A door closer's shaft turns 207 degrees and drives a rack. Either end may carry the arm, depending on the door's hand. All positions are from the mid-plane and the same on both sides.

Rack: module 1.25, 20 degrees, its pitch line 8.0 mm from the shaft axis, up to 19.4 mm wide. Pitch radius for the drive: 7.5 mm. With the arm square to the rack's travel, a gap of the rack lies opposite the shaft axis; the arm's square hole has two sides along the arm, so a tooth must be centred on a flat of the shaft's square. Thrust washers, 12 × 18 × 1, have their inner faces at 10.5. Bronze bushes, bore 12, run from 11.5 to 19.5, and O-rings 11.5 × 2 seal from 19.5 to 22.2. The arm is 5 mm thick with a 9.05 mm square hole; its underside sits at 27, and an M6 × 10 screw with a 1.6 mm washer clamps it. A cap over the unused end leaves room to 33.9.

The shaft goes in through a Ø21 hole. Torque: up to 25 N m when the door is pushed shut, 34 N m at worst. It runs in oil. Yearly need: 100,000.

The teeth and journals must be hard while the core stays tough, so I use case-hardening steel 16MnCr5: turned, hobbed, squares milled, hardened, then ground on the journals. The tapped holes stay soft.

A pitch radius of 7.5 mm at module 1.25 means 12 teeth. They would be undercut as standard, so the profile is shifted by 0.4, which also matches the rack line at 8.0 mm. The tip diameter is 18.2, which passes the Ø21 hole.

The teeth are 20.5 mm long, wider than the rack, and leave 0.5 mm of end float between the washers. The journals are Ø11.96, below the Ø12.9 tooth root, so the hob can run out over them.

Each end has a 9 mm square from 27 to 31.5, half a millimetre short of the arm's top, so the screw clamps the arm and not the shaft. At 34 N m the square sees 34,000 / (0.208 × 9³) = 224 MPa, and roughly 260 with the M6 hole.

CAD program (FreeCAD, mm):

```python
"""Pinion shaft."""

import FreeCAD as App
import Part
from FreeCAD import Vector
from math import acos, cos, pi, radians, sin, tan

BODY_H = 40
TOP = BODY_H / 2
PITCH = 1
SEAT_Z = TOP - 0.5
SLEEVE_IN = 8
JOURNAL = 12
THRUST_T = 1
MODULE, TEETH, SHIFT, TOPPING, BACKLASH, PRESSURE_ANGLE = 1.25, 12, 0.4, 0.15, 0.08, 20
RUN_FIT, END_FLOAT, SQUARE, SQUARE_CORNERS, ARM_SCREW, SHAFT_TAP, SHAFT_DRILL = 0.04, 0.5, 9, 11.6, 6, 10, 12.5
PITCH_R, TOOTH_PITCH = MODULE * TEETH / 2, pi * MODULE
TIP_R, ROOT_R = PITCH_R + MODULE * (1 + SHIFT) - TOPPING, PITCH_R - MODULE * (1.25 - SHIFT)
GEAR_Z = SEAT_Z - SLEEVE_IN - THRUST_T - END_FLOAT / 2
POINT = tan(radians(31))  # height of a drill's point over its radius
ARM_T = 5
ARM_Z = 27
SHAFT_END = ARM_Z + ARM_T - 0.5


def turned(points):
    """A round piece about Z, from the (diameter, height) points of its half section."""
    section = [Vector(d / 2, 0, z) for d, z in points]
    face = Part.Face(Part.makePolygon(section + section[:1]))
    return face.revolve(Vector(0, 0, 0), Vector(0, 0, 1), 360)


def shaft_end(journal):
    return [(SQUARE_CORNERS - 1, SHAFT_END), (SQUARE_CORNERS, SHAFT_END - 0.5), (SQUARE_CORNERS, ARM_Z - 0.2), (journal, ARM_Z - 0.9), (journal, GEAR_Z)]


def spline(points):
    curve = Part.BSplineCurve()
    curve.interpolate(points)
    return curve.toShape()


base_r, alpha = PITCH_R * cos(radians(PRESSURE_ANGLE)), radians(PRESSURE_ANGLE)
half = (TOOTH_PITCH / 2 + 2 * SHIFT * MODULE * tan(alpha) - BACKLASH) / (2 * PITCH_R) + tan(alpha) - alpha
radii = [base_r + (TIP_R - base_r) * (i / 6) ** 2 for i in range(7)]
flank = [(r, half - tan(acos(base_r / r)) + acos(base_r / r)) for r in radii]
xy = lambda r, a: Vector(r * cos(a), r * sin(a), 0)

edges = []
for mid in (2 * pi * i / TEETH for i in range(TEETH)):
    rise, fall = [xy(r, mid - a) for r, a in flank], [xy(r, mid + a) for r, a in flank]
    edges += [
        spline(rise),
        Part.Arc(rise[-1], xy(TIP_R, mid), fall[-1]).toShape(),
        spline(fall[::-1]),
        Part.Arc(fall[0], xy(ROOT_R, mid + pi / TEETH), xy(base_r, mid + 2 * pi / TEETH - half)).toShape(),
    ]
gear = Part.Face(Part.Wire(edges)).extrude(Vector(0, 0, GEAR_Z))

journal = turned([(0, SHAFT_END), *shaft_end(JOURNAL - RUN_FIT), (0, GEAR_Z)])
square = Part.makeBox(SQUARE, SQUARE, ARM_T, Vector(-SQUARE / 2, -SQUARE / 2, ARM_Z))
around_square = Part.makeCylinder(JOURNAL, ARM_T, Vector(0, 0, ARM_Z)).cut(square)
screw_hole = turned([
    (0, SHAFT_END),
    (ARM_SCREW, SHAFT_END),
    (ARM_SCREW, SHAFT_END - SHAFT_TAP),
    (ARM_SCREW - PITCH, SHAFT_END - SHAFT_TAP),
    (ARM_SCREW - PITCH, SHAFT_END - SHAFT_DRILL),
    (0, SHAFT_END - SHAFT_DRILL - POINT * (ARM_SCREW - PITCH) / 2),
])

shaft = gear.fuse(journal).cut(around_square).cut(screw_hole)
shaft = shaft.fuse(shaft.mirror(Vector(0, 0, 0), Vector(0, 0, 1))).removeSplitter()

result = shaft
Part.show(result)
```
